Please close the right flank of the pallet truck, above its skirt. The panel hides the frame and takes knocks from trolleys and knees.

Positions are behind the skirt's nose, and above the floor.
- Frame: a flat steel face with M5 threads at 215 and 385 behind the nose, at heights 375 and 485. Nothing can be fastened higher up.
- Skirt below: ends at 342 high; its outer face stands 4 mm off the frame.
- Hood ahead: ends at 179.
- Rear of the body: 425.
- A plastic cover stands behind the upper part, about 6 mm from the frame's plane at 828 high. It needs hiding up to about there.

Nothing may stand proud of the skirt by more than 1 mm. Hands reach past the upper front corner to the controls. 100 N may lean on the top edge. 200 a year.

All four screws sit low, so the upper 343 mm is a cantilever. That decides the thickness. In 4 mm steel, 244 wide, 100 N at the top bends it by 100 × 343³/(3 × 210,000 × 1,301) = 5 mm, just short of the cover. A 2 mm sheet would give eight times as much and lean on the plastic.

4 mm also lies flush with the skirt straight on the frame, without spacers, and takes countersunk M5 heads fully, so nothing catches a sleeve.

I use S235, laser cut, countersunk and powder coated. It stays flat with no folds.

The outline runs from 181 to 425 and from 343 to 828. That leaves 1 mm to the skirt and 2 to the hood. The front top corner, where hands pass, has a 30 mm radius; the rear one has 8 and the lower two have 2. The outline's edges are broken 0.3 on both faces before coating.

The part in build123d (millimetres):

```python
"""Right panel, lying flat: x runs back from the skirt's nose, y up from the floor, z outward from the frame's face."""

import math
from build123d import *

BODY_L = 425
SKIRT_T = 4
SKIRT_TOP = 342
HOOD_L = 180
PANEL_TOP = 828
SIDES = (-1, 1)
CUT = Mode.SUBTRACT
EDGE_BREAK = 0.3  # brushed off the cut edges that a hand meets, before the coat
CLEAR = {3: 3.4, 4: 4.5, 5: 5.5, 6: 6.6, 8: 9, 10: 11, 12: 13.5, 16: 17.5}


def grid(w, h, centre=(0, 0)):
    """The corners of a rectangle; two points if w or h is 0."""
    return sorted({(centre[0] + i * w / 2, centre[1] + j * h / 2) for i in SIDES for j in SIDES})


def outline(points, plane=Plane.XY):
    """A polygon; a third number rounds that corner."""
    if sum(a[0] * b[1] - a[1] * b[0] for a, b in zip(points, [*points[1:], points[0]])) < 0:
        points = points[::-1]
    with BuildSketch(plane) as sketch:
        Polygon(*[p[:2] for p in points], align=None)
        for x, y, r in (p for p in points if len(p) > 2 and p[2]):
            fillet(sketch.vertices().sort_by_distance((x, y, 0))[0], r)
    return sketch.sketch


def rounds(points, d, z0, z1, mode=Mode.ADD, plane=Plane.XY):
    with Locations(*[plane.location * Pos(x, y, (z0 + z1) / 2) for x, y in points]):
        Cylinder(d / 2, abs(z1 - z0), mode=mode)


def holes(points, d, z0=-500, z1=500, plane=Plane.XY):
    rounds(points, d, z0, z1, CUT, plane)


def cones(points, d, z, depth, plane):
    with Locations(*[plane.location * Pos(x, y, z - depth / 2) for x, y in points]):
        Cone(0, d / 2, depth, mode=CUT)


def sunk(points, size, z, depth, plane=Plane.XY):
    """Holes for ISO 10642 countersunk screws, down from the face at z."""
    holes(points, CLEAR[size], z - depth, z, plane)
    cones(points, 2.24 * size, z, 1.12 * size, plane)


PANEL_SCREWS = grid(170, 110, (300, 430))


def cut_side_panel(side):
    with BuildPart() as part:
        extrude(outline([(side * y, z, r) for y, z, r in ((HOOD_L + 1, SKIRT_TOP + 1, 2), (BODY_L, SKIRT_TOP + 1, 2), (BODY_L, PANEL_TOP, 8), (HOOD_L + 1, PANEL_TOP, 30))]), SKIRT_T)
        sunk([(side * y, z) for y, z in PANEL_SCREWS], 5, SKIRT_T, SKIRT_T)
    return part.part


piece = cut_side_panel(1)
t = SKIRT_T

with BuildPart() as part:
    add(piece)
    normals = {}
    for face in part.faces():
        for edge in face.edges().filter_by(lambda e: e.length > (11.5 * math.pi if e.is_closed else t + 1)):
            normals.setdefault(edge, []).append(face.normal_at(edge @ 0.5))
    chamfer([edge for edge, pair in normals.items() if pair[0].dot(pair[-1]) < 0.5], EDGE_BREAK)

result = part.part
```
